Under a robotic mower a screwed hatch closes the battery compartment. This gasket keeps out hose jets and wet grass.

Measured from the middle of the hatch:
- The hatch's flat flange is 60 × 176 mm with 10 mm corners. Inside it a dish opens, 50 × 140 mm with 5 mm corners, which must stay free.
- The chassis floor opposite is flat.
- Four feet, 8 mm across, at ±19 and ±80 mm, set the gap between flange and floor to 1.6 mm.
- The hatch is opened now and then to change the battery, and the gasket must seal again.
- Yearly need: 20,000.

The feet fix the gap, so the gasket only has to fill it with a steady, light pressure. Closed-cell EPDM foam does that: it takes up no water, and it is soft enough not to bow the hatch between four screws. A sheet 2.5 mm thick is squeezed to 1.6 mm, which is 36%.

Along the long sides the flange is only 5 mm wide. A ring 4 mm wide leaves 0.5 mm on each edge for placing it. It follows the dish at the same distance all round, so its ends lie 74.5 mm from the middle. The feet begin at 76 mm, so the screws stay outside the seal and need no sealing of their own.

Nothing would hold a ring of plain foam sideways: once it slips more than 0.5 mm it hangs over the flange's edge, so it can't be trusted to seal again after a change of battery. The sheet therefore has a self-adhesive back over the ring's full 4 mm, which sticks it to the hatch's flange. The hatch is polypropylene, so the adhesive is a grade for that plastic; its film of 0.05 mm raises the squeeze only to 38%.

The shape is flat with rounded corners, so a steel-rule die cuts it in one stroke.

The part in FreeCAD (millimetres):

```python
"""Hatch gasket. The middle of the hatch lies at x = 57, y = 0; x runs across it and y along it."""

import FreeCAD as App
import Part
from FreeCAD import Vector

GASKET_T = 2.5  # the foam alone; its self-adhesive back adds 0.05
STRAP_Y = 61
HATCH = (27, 87, 88)  # front, rear, half length


def oblong(x0, x1, y0, y1, r):
    """A block as thick as the gasket, its upright edges rounded to r."""
    block = Part.makeBox(x1 - x0, y1 - y0, GASKET_T, Vector(x0, y0, 0))
    upright = [e for e in block.Edges if e.BoundBox.ZLength > GASKET_T / 2]
    return block.makeFillet(r, upright)


def hatch_dish(grow=0.0):
    """The outline of the hatch's dish, grown outward."""
    return oblong(
        HATCH[0] + 5 - grow,
        HATCH[1] - 5 + grow,
        -STRAP_Y - 9 - grow,
        STRAP_Y + 9 + grow,
        5 + grow,
    )


gasket = hatch_dish(grow=4.5).cut(hatch_dish(grow=0.5))

result = gasket
Part.show(result)
```
